We want the fixed axle of a wheel that has its motor inside. Measure along it from the wheel's outer face.

Two bearings with 12 mm bores sit at 6.5 to 14.5 and at 56 to 64. The second locates the wheel; the first must be free to float by 0.5 mm. Between them the motor's stator, with a 14 mm bore, is bonded on at 20 to 46. Its lead starts beside the axle at 52 as loose cores, which go in through a push-in silicone grommet for a 6 mm hole; from 60 on, inside the axle, a 5 mm sheath holds them. The lead has to leave at the inner end without touching anything that turns.

A spacer fills 64 to 71. A bracket with a 12 mm bore holds the axle from 71 to 103, with two M5 set screws at 80 and 94. The outer end may come no nearer than 4 mm to the wheel's face.

The tread's load acts at 19: 100 N, with 400 N peaks. The stator reacts with 1.3 N m. 6,000 a year.

The axle is a cantilever that must also let a cable out, so it is hollow where the lead runs and solid under the stator. A 6.5 mm bore runs from the inner end to 48.5, and a 6 mm side hole at 52 takes the grommet and lets the loose cores in; the sheathed lead couldn't turn so sharply.

At the bracket's face a peak gives 400 N × 52 mm = 20,800 N mm. The 12 mm section with its bore has a modulus of 155 mm³, so the stress is 134 MPa. C45 takes that easily.

A 16 mm collar from 46 to 56 has two jobs: the stator stops against one side and the locating bearing against the other. The outer journal's shoulder stands at 15, which leaves the 0.5 mm of float.

A flat from 73 to the end gives the set screws a hold against the motor's torque. The axle is turned, and its seats are ground in one holding.

CAD program (build123d, mm):

```python
"""Axle."""

from build123d import *

BEARING = (12, 28, 8)
JOURNAL_D = BEARING[0] - 0.01
OUTER_BEARING, INNER_BEARING, BEARING_FLOAT = 6.5, 56, 0.5  # the inner one locates the wheel, the outer one floats
BOND = 0.04
STATOR_BORE = 14
STACK_FROM = 20
STACK_L = 26
AXLE_FROM, AXLE_TO, COLLAR_D, AXLE_BORE, AXLE_BORE_FROM = 5.5, 105, 16, 6.5, 48.5
LEAD_HOLE, LEAD_HOLE_D, FLAT_FROM, FLAT_R, AXLE_PLAY = 52, 6, 73, 5.2, 0.02
UP = (Align.CENTER, Align.CENTER, Align.MIN)


def turned(points):
    """A solid about z from its half section (diameter, z)."""
    with BuildPart() as solid:
        with BuildSketch(Plane.XZ):
            Polygon(*[(d / 2, z) for d, z in points], align=None)
        revolve(axis=Axis.Z)
    return solid.part


def axle_section():
    d, shoulder, collar = JOURNAL_D, OUTER_BEARING + BEARING[2] + BEARING_FLOAT, STACK_FROM + STACK_L
    nose = [(d - 1, AXLE_FROM), (d, AXLE_FROM + 0.5), (d, shoulder), (STATOR_BORE - BOND, shoulder), (STATOR_BORE - BOND, collar), (COLLAR_D, collar)]  # 6001 seats
    step, tail = INNER_BEARING + BEARING[2] + 1, BEARING[0] - AXLE_PLAY
    return nose + [(COLLAR_D, INNER_BEARING), (d, INNER_BEARING), (d, step), (tail, step), (tail, AXLE_TO - 0.5), (tail - 1, AXLE_TO)]


with BuildPart() as axle:
    add(turned([(0, AXLE_FROM), *axle_section(), (AXLE_BORE, AXLE_TO), (AXLE_BORE, AXLE_BORE_FROM), (0, AXLE_BORE_FROM - 0.18 * AXLE_BORE)]))
    with Locations((FLAT_R, 0, FLAT_FROM)):
        Box(COLLAR_D, COLLAR_D, AXLE_TO, align=(Align.MIN, Align.CENTER, Align.MIN), mode=Mode.SUBTRACT)
    with Locations(Location((0, 0, LEAD_HOLE), (0, 90, 0))):
        Cylinder(LEAD_HOLE_D / 2, COLLAR_D, align=UP, mode=Mode.SUBTRACT)

result = axle.part
```
